A stabilised camera hangs under a quadcopter's nose on four soft dampers, and this plate joins the two. Datum: middle of the damper pattern, x sideways, y aft; mm.
- Dampers: hollow silicone balls above the plate at (±12.5, ±8.5). Their 3.6 necks button through a sheet 1.2 thick, and the buttons are 5.4 across.
- Camera mount: its neck meets the underside, x ±7.2, y 10 to 17.9, held by two 2.2 screws from above at (±4.7, 13.8).
- Leads rise through a rubber grommet at (0, 6.4), made for a 5 hole.
- A driver module, 13 x 13 x 3.5, is taped on top at (0, -3.8).
- Another plate hangs 5.4 above. The camera's barrel rolls to within 1.3 of the underside.
- About 35 g hangs here, doubled in a hard landing.
- 2,000 a year, damp air.

The dampers' necks fix the thickness at 1.2 mm, and the rolling barrel leaves no room for ribs or flanges below. A flat sheet is enough for a load under 1 N. In 5052 aluminium it is light and, once anodised, safe in damp air. Laser cutting suits 2,000 a year, because a stamping die would not pay at that number.

The outline is 37 x 30 mm with 3 mm corners. It is set 2.7 mm aft of the dampers' middle, to reach over nearly all of the mount's neck while keeping 2 mm of metal in front of the forward damper holes.

The damper holes are 3.6 mm to match the necks, the grommet's hole is 5 mm, and the two screws get 2.4 mm. The driver's place between the dampers stays unbroken for its tape; a shallow notch in the front edge ends just ahead of it.

CAD program (CadQuery, mm):

```python
"""Gimbal plate, drawn from the quadcopter's centre: the dampers' middle lies at y = -66, and the underside at z = 0."""

import cadquery as cq

TAP_CLEAR = 2.4
GIMBAL = (0, -72.6, 38)
NECK_SCREW = (4.7, 20.4)
PLATE_T = 1.2
GIMBAL_PLATE = (37, 30)
PLATES_Y = -63.3
DAMPER_PITCH, DAMPERS_Y = (25, 17), -66  # centred over the mass that hangs on them
DAMPER_HOLE = 3.6
BUSH_Y = -59.6
BUSH_HOLE = 5


def grid(pitch, y=0):
    return [(i * pitch[0] / 2, y + j * pitch[1] / 2) for i in (-1, 1) for j in (-1, 1)]


def oblong(width, height, radius, at=(0, 0)):
    return (
        cq.Workplane("XY")
        .moveTo(*at)
        .rect(width, height)
        .extrude(PLATE_T)
        .edges("|Z")
        .fillet(radius)
    )


NECK_SCREWS = [(side * NECK_SCREW[0], NECK_SCREW[1]) for side in (1, -1)]
DAMPERS = grid(DAMPER_PITCH, DAMPERS_Y)

plate = (
    oblong(*GIMBAL_PLATE, 3, (0, PLATES_Y))
    .cut(oblong(13, 3.6, 1.5, (0, PLATES_Y - GIMBAL_PLATE[1] / 2)))
    .pushPoints(DAMPERS)
    .circle(DAMPER_HOLE / 2)
    .cutBlind(PLATE_T)
    .pushPoints([(x, y + GIMBAL[1]) for x, y in NECK_SCREWS])
    .circle(TAP_CLEAR / 2)
    .cutBlind(PLATE_T)
    .pushPoints([(0, BUSH_Y)])
    .circle(BUSH_HOLE / 2)
    .cutBlind(PLATE_T)
)

result = plate
```
